- Purpose: shuts the underside of a drone's motor pod and guards its outer side when the arm bumps a gate or a case.
- Origin: rotor axis at tube height, x outward, z up; mm.
- Pod: flat underside at z -25. It is a ring of 50 with a neck 24 wide that runs inward past x -37 and flares to 37 wide between x -32 and -23. Its side wall rises to z -13.
- Leg bracket: its top face is at z -27.5. Four 5 mm feet rise from it to the pod, on radius 21.3 at 50°, 130°, 230° and 310°, and carry all the landing load.
- Inside: connectors hang down to z -25.3.
- Water: some rain gets into the pod and must leave it.
- Number: 480 a year, outdoors.

The space between pod and bracket is 2.5 mm, and the bracket's feet cross it, so the cover can be light. I sinter it in PA12, which is tough enough for knocks and forms the dish and its bumper together.

The floor is 1 mm thick, with its inner face at z -26.5, 1.2 mm below the connectors. The feet pass through 5.4 mm holes with 0.2 mm of air all round. Landing loads then go from metal to metal, and the plastic cannot creep under the screws. A collar round each hole keeps the inside closed.

Over the outer 86° a bumper stands up round the pod. It begins 0.3 mm off the pod's wall, reaches out to radius 28.5 and rises to z -14. A rib at each end stands 0.7 mm further out.

Four 2.5 mm drains pierce the floor, two near the neck and two out at the sides.

The part in CadQuery (millimetres):

```python
"""Pod cover. A dish between pod and leg bracket; the bracket's feet pass through it, so it carries no load."""

import math
import cadquery as cq

SIDES = (1, -1)
SOCKET_AF = 24
POD_D = 50
POD_TOP = -13
POD_BOTTOM = -25
POD_WALL = 1.2
POD_NECK_X = -37
GUSSET_X = (-32, -23, -19.5)
GUSSET_Y = 18.5
RISER_X = -35
COVER_T = 2.5
COVER_FLOOR = 1
COVER_SCREW_R = 21.3
BAND_R = 28.5
BAND_ARC = 86
BAND_RIB = 4
DRAIN_D, DRAINS = 2.5, [(-31, 7), (-31, -7), (-3, 21), (-3, -21)]
BRACKET_FOOT = 5


def polar(r, degrees):
    return r * math.cos(math.radians(degrees)), r * math.sin(math.radians(degrees))


def inset(points, by):
    """A clockwise run of points, moved inward square to each side; its two ends slide along their own normals."""
    ways = [(cq.Vector(*b) - cq.Vector(*a)).normalized() for a, b in zip(points, points[1:])]
    normals = [cq.Vector(w.y, -w.x) for w in ways]
    pairs = zip([normals[0], *normals], [*normals, normals[-1]])
    return [(cq.Vector(*p) + (a + b) * (by / (1 + a.dot(b)))).toTuple()[:2] for p, (a, b) in zip(points, pairs)]


def posts(d, points, z0, z1):
    return cq.Workplane("XY", origin=(0, 0, z0)).pushPoints(points).circle(d / 2).extrude(z1 - z0)


COVER_SCREWS = [polar(COVER_SCREW_R, a) for a in (50, 130, 230, 310)]


def pod_outline(end, by=0):
    """The ring, the flares and the neck, so far inside the pod's skin."""
    half = inset([(end, SOCKET_AF / 2), (GUSSET_X[0], SOCKET_AF / 2), (GUSSET_X[1], GUSSET_Y), (0, GUSSET_Y)], by)
    points = [*((x, -y) for x, y in half), *reversed(half)]
    return cq.Sketch().circle(POD_D / 2 - by).polygon([*points, points[0]]).clean()


def pod_plan(end):
    return (
        pod_outline(end)
        .vertices()
        .filter(lambda v: min(abs(v.X - x) for x in (GUSSET_X[0], -17)) < 1)
        .fillet(5.05)
        .reset()
    )


def pod_room():  # for the speed controller
    return (
        pod_outline(RISER_X, POD_WALL)
        .push(COVER_SCREWS)
        .circle(3, mode="s")
        .reset()
        .clean()
        .vertices()
        .filter(lambda v: abs(v.Y) > 5 and math.hypot(v.X, v.Y) > COVER_SCREW_R and abs(v.X - GUSSET_X[0]) > 1)
        .fillet(2.05)
        .reset()
    )


under = POD_BOTTOM - COVER_T
inner, top = POD_D / 2 + 0.3, POD_TOP - 1
cover = (
    cq.Workplane("XY", origin=(0, 0, under))
    .placeSketch(pod_plan(POD_NECK_X))
    .extrude(COVER_T)
    .faces("<Z")
    .edges()
    .chamfer(0.5)
)

# A bumper round the outer side, with a rib at each end
for start, arc, out, rise in (
    (-BAND_ARC / 2, BAND_ARC, BAND_R, top),
    *((side * BAND_ARC / 2 - BAND_RIB, 2 * BAND_RIB, BAND_R + 0.7, top + 0.7) for side in SIDES),
):
    band = (
        cq.Workplane("XZ")
        .polyline([(inner - 0.9, under + 0.3), (out - 1, under + 0.3), (out, under + 1.5), (out, rise - 2), (inner + 1, rise), (inner, rise),
                   (inner, POD_BOTTOM - 0.3), (inner - 0.9, POD_BOTTOM - 0.3)])
        .close()
        .revolve(arc, (0, 0, 0), (0, 1, 0))
        .rotate((0, 0, 0), (0, 0, 1), start)
    )
    cover = cover.union(band)

room = cq.Workplane("XY", origin=(0, 0, under + COVER_FLOOR)).placeSketch(pod_room()).extrude(COVER_T)
cover = (
    cover.cut(room)
    .union(posts(BRACKET_FOOT + 2.2, COVER_SCREWS, under + COVER_FLOOR, POD_BOTTOM))
    .cut(posts(BRACKET_FOOT + 0.4, COVER_SCREWS, under, POD_BOTTOM))
    .cut(posts(DRAIN_D, DRAINS, under, POD_BOTTOM))
)

result = cover
```
